This is the outer skin of the long right-hand door on a small delivery vehicle. Places are given forward of the rear axle, up the cage, and outward from the middle of the steel hoop that rings the door. The hoop's centre line runs at heights from 341 to 1,613 mm. The seam to the fixed panel ahead lies 960 mm forward, but 940 mm below a step at 425 to 460 mm up; the panel's edge stands 2.5 mm ahead of it. The door's steel frame has its flat outer face 42 mm out, and carries the skin. The handle's screws are at 18 and 158 mm forward, 1,020 mm up, with a 14 mm lock button at 0 and 1,025 mm. Driver and cargo each need a window, and the glass is fitted from inside. The skin stands in full sun. We make 200 a year and can't pay for a mould this size.

A skin of about 1,080 × 1,245 mm at 200 a year means vacuum forming: 3 mm ABS over one tool, trimmed and pierced on the router, then painted.

The skin is bonded at about 20 °C, and hot sun or hard frost takes it some 40 K from there. ABS then grows or shrinks about 4 mm more than steel over the height. I set the flat outer face 48 mm out, so 3 mm is left for an elastic adhesive bed that can shear by the 2 mm at each end. The front edge stops 2.5 mm short of the seam. The handle's screws pin the skin near its rear, so it moves most at the front, by almost 3 mm. An elastic bed bears shear of its own thickness, and the 5 mm gap to the fixed panel stays open.

Flat sheet would drum, so along the hoop the rim rolls in from 48 to 22 mm over its last 48 mm, and the lower half bulges by up to 20 mm. Round the two windows the skin stays flat for the glass. The windows' corners are rounded, so that cracks don't start there. Behind the handle a 2.5 mm dish gives the fingers room. Handle screws get 5 mm holes and the button 15 mm.

CAD program (build123d, mm):

```python
"""Door skin right, in the side frame: x forward, v up the cage, w outward from the hoop's middle."""

import math
from bisect import bisect
from collections import namedtuple
from functools import cache
from build123d import *

Bore = namedtuple("Bore", "at along d depth kind", defaults=("plain",))  # a drilled hole: plain, tapped or reamed
PITCH = {4: 0.7, 5: 0.8, 6: 1, 8: 1.25, 10: 1.5, 12: 1.5}  # M12 is the fine thread
HOOP = [(348, 341, 190), (1079, 341, 200), (1420, 891, 380), (1180, 1324, 700), (775, 1613, 200), (-85, 1613, 290), (-140, 1067, 220)]  # corners of the centre line: x, v, bend radius
SKIN, SEAM = 3, 1.5  # wall as formed; SEAM isn't used here: the door's edge stands back by half of DOOR_GAP
DOOR_INSET, DOOR_SEAM_X, DOOR_GAP, DOOR_JOG = 13, 960, 5, (20, 425, 460)
DOOR_RIM_W, DOOR_FLAT_W, DOOR_ROLL, DOOR_BELLY = 22, 48, 48, 20
MAIN_WINDOW = [(316, 1150, 14), (884, 1094, 14), (884, 1448, 20), (756, 1542, 120), (316, 1542, 20)]  # x, v, corner radius
REAR_WINDOW = [(2, 1180, 20), (266, 1152, 14), (266, 1542, 20), (-22, 1542, 220), (-53, 1244, 30)]
WAIST_V = 1020
HANDLE_X = (18, 158)
HANDLE_SLOPE = 3
BUTTON_X = 0
BUTTON_D = 14
FINGER_DISH = (95, 55, 2.5)  # behind the handle: x, radius, depth


def tan(a):
    return math.tan(math.radians(a))


def rounded(corners):
    """A face from corners (x, y, radius)."""
    with BuildSketch() as s:
        Polygon(*[c[:2] for c in corners], align=None)
        for x, y, r in corners:
            if r:
                fillet(s.vertices().sort_by_distance((x, y, 0))[0], r)
    return s.sketch.face() if s.sketch.face().normal_at().Z > 0 else -s.sketch.face()


def within(edges, gap, cove=7):
    """The face that stands back by gap from a ring of curves. Inside corners are rounded, to leave room for the router."""
    turn = math.copysign(1, sum((e @ t).cross(e @ (t + 0.25)).Z for e in edges for t in (0, 0.25, 0.5, 0.75)))
    inward = lambda way: Vector(-way.Y, way.X) * turn
    corners = []
    for a, b in zip(edges[-1:] + edges, edges):
        u, v = a % 1, b % 0
        mitre = b @ 0 + inward(u + v) * gap / (1 + u.dot(v))
        reach = (max(-gap, 0) if u.cross(v).Z * turn > 0 else cove) * tan(u.get_angle(v) / 2) * (u.get_angle(v) > 8)
        corners.append((mitre - u * reach, mitre + v * reach, u))
    ring = [Edge.make_tangent_arc(start, way, end) for start, end, way in corners if start != end]
    for e, (_, start, _), (end, _, _) in zip(edges, corners, corners[1:] + corners[:1]):
        ring.append(Edge.make_spline([start, *[e @ t + inward(e % t) * gap for t in steps(0, 1, 1 + int(e.length / 20))[1:-1]], end], tangents=[e % 0, e % 1], scale=False))
    face = Face(Wire(ring))
    return face if face.normal_at().Z > 0 else -face


@cache
def bends(corners):
    """For each corner of a convex ring: the bend's centre and radius, and the outward normals before and after it."""
    ways = [Vector(b[0] - a[0], b[1] - a[1]).normalized() for a, b in zip(corners, corners[1:] + corners[:1])]
    out = []
    for (x, y, r), a, b in zip(corners, ways[-1:] + ways, ways):
        n, m = (a.Y, -a.X), (b.Y, -b.X)
        k = r / (1 + a.dot(b))
        out.append((x - k * (n[0] + m[0]), y - k * (n[1] + m[1]), r, n, m))
    return out


def off_hoop(x, v):
    """How far a point of the side frame lies outside the hoop's centre line."""
    far = []
    for cx, cy, r, n, m in bends(tuple(HOOP)):
        dx, dy = x - cx, v - cy
        far.append(dx * m[0] + dy * m[1] - r)
        if n[0] * dy - n[1] * dx > 0 > m[0] * dy - m[1] * dx:
            far.append(math.hypot(dx, dy) - r)
    return max(far)


def hoop_face(out=0):
    return rounded([(cx + (r + out) * (n[0] + m[0]) / (1 + n[0] * m[0] + n[1] * m[1]), cy + (r + out) * (n[1] + m[1]) / (1 + n[0] * m[0] + n[1] * m[1]), r + out) for cx, cy, r, n, m in bends(tuple(HOOP))])


def curve(knots, rows, at):
    """A smooth curve through rows of numbers, one row at each knot."""
    k = min(max(bisect(knots, at) - 1, 0), len(knots) - 2)
    lo, hi, h = max(k - 1, 0), min(k + 2, len(knots) - 1), knots[k + 1] - knots[k]
    t, u, v = (at - knots[k]) / h, h / (knots[k + 1] - knots[lo]), h / (knots[hi] - knots[k])
    return [b + t * t * (3 - 2 * t) * (c - b) + t * (1 - t) ** 2 * u * (c - a) + t * t * (t - 1) * v * (d - b) for a, b, c, d in zip(rows[lo], rows[k], rows[k + 1], rows[hi])]


def ease(t):
    t = min(max(t, 0), 1)
    return t * t * (3 - 2 * t)


def steps(a, b, n):
    return [a + (b - a) * k / n for k in range(n + 1)]


def door(x, v):
    """Door and fixed panel, in the side frame: rolled along the hoop, flat round the panes, with a belly below them."""
    d = -off_hoop(x, v) - DOOR_INSET
    roll = 1 - (1 - min(d / DOOR_ROLL, 1)) ** 2 if d > 0 else 2 * 0.4 * math.tanh(d / DOOR_ROLL / 0.4)
    belly = DOOR_BELLY * ease((850 - v) / 120) * ease((v - 250) / 400) * ease((d + 30) / 170)
    dish = FINGER_DISH[2] * ease(2 - 2 * math.hypot(x - FINGER_DISH[0], v - WAIST_V) / FINGER_DISH[1])
    return x, v, DOOR_RIM_W + (DOOR_FLAT_W - DOOR_RIM_W) * roll + belly - dish


def below(surface, a, b, deep):
    e = 0.002
    p, q, r = surface(a, b), surface(a + e, b), surface(a, b + e)
    u, v = [j - i for i, j in zip(p, q)], [j - i for i, j in zip(p, r)]
    n = (u[1] * v[2] - u[2] * v[1], u[2] * v[0] - u[0] * v[2], u[0] * v[1] - u[1] * v[0])
    return tuple(i - deep * j / math.hypot(*n) for i, j in zip(p, n))


class Patch:
    """A part of one of the body's surfaces, between given sections across and up, in a frame whose z is the way it leaves its tool."""

    def __init__(self, surface, across, up, frame):
        self.surface, self.across, self.up, self.frame = surface, across, up, frame

    @cache
    def face(self, deep):
        rows = [Wire([Edge.make_spline([Vector(below(self.surface, a, b, deep)) for a in self.across], parameters=self.across)]) for b in self.up]
        return Shell.make_loft(rows).face().transform_shape(self.frame.forward_transform)

    def slab(self, outer, inner):
        a, b = self.face(outer), self.face(inner)
        return Solid(Shell([a, b, *(Face.make_surface_from_curves(e, f) for e, f in zip(a.edges(), b.edges()))]))

    def outline(self, seams, deep=SKIN, gap=SEAM):
        """The face that the seams enclose, seen along z. Each seam is a run of places (a, b) that starts where the last one ends."""
        edges = []
        for seam, after in zip(seams, seams[1:] + seams[:1]):
            run = [*seam, after[0]]
            places = [p for i in range(len(run) - 1) for p in (run[i], curve(range(len(run)), run, i + 0.5))] + run[-1:]
            points = [self.frame.to_local_coords(Vector(below(self.surface, a, b, deep))) for a, b in places]
            edges.append(Edge.make_spline([Vector(p.X, p.Y) for p in points]))
        return within(edges, gap)


def cut_from(patch, outline, outer=0, inner=SKIN):
    """The part of a patch that lies within the outline, from one depth to another."""
    with BuildPart() as p:
        with BuildSketch(Plane.XY.offset(-600)):
            add(outline)
        extrude(amount=1200, dir=(0, 0, 1))
        add(patch.slab(outer, inner), mode=Mode.INTERSECT)
    return p.part


def across(places):
    """The same places on the other side, in the order in which an outline runs on."""
    return [(-a, b) for a, b in places[::-1]]


def pierced(face, *holes):
    with BuildSketch() as s:
        add(face)
        add(holes, mode=Mode.SUBTRACT)
    return s.sketch.face()


def core(d):
    """The drill for a thread."""
    return round(d - PITCH[d] + 0.01, 1)


def bored(part, bores):
    with BuildPart() as p:
        add(part)
        for b in bores:
            for d, depth in [(b.d, b.depth), *([(core(b.d), b.depth + 2 * PITCH[b.d])] if b.kind == "tapped" else [])]:
                with BuildSketch(Plane(b.at, z_dir=b.along)):
                    Circle(d / 2)
                extrude(amount=depth, mode=Mode.SUBTRACT)
    return p.part


DOOR_SKIN = Patch(door, steps(-150, 980, 62), steps(325, 1630, 72), Plane.XY)
BUTTON_V = WAIST_V + (sum(HANDLE_X) / 2 - BUTTON_X) * tan(HANDLE_SLOPE)
HANDLE_BORES = [Bore((x, v, DOOR_FLAT_W + 1), (0, 0, -1), d, 8) for x, v, d in [*[(x, WAIST_V, 5) for x in HANDLE_X], (BUTTON_X, BUTTON_V, BUTTON_D + 1)]]


def side_zone(start, end, inset=DOOR_INSET):
    """What the hoop rings, from so far ahead of the door's seam to so far."""
    jog, low, high = DOOR_JOG
    seam = lambda x: [(x - jog, 0, 0), (x - jog, low, 20), (x, high, 20), (x, 1800, 0)]
    with BuildSketch() as s:
        add(hoop_face(-inset))
        add(rounded(seam(DOOR_SEAM_X + start) + seam(DOOR_SEAM_X + end)[::-1]), mode=Mode.INTERSECT)
    return s.sketch.face()


def door_outline():
    return pierced(side_zone(-DOOR_GAP / 2, -1400), rounded(MAIN_WINDOW), rounded(REAR_WINDOW))


@cache
def make_door_skin_right():
    return bored(cut_from(DOOR_SKIN, door_outline()), HANDLE_BORES)


result = make_door_skin_right()
```
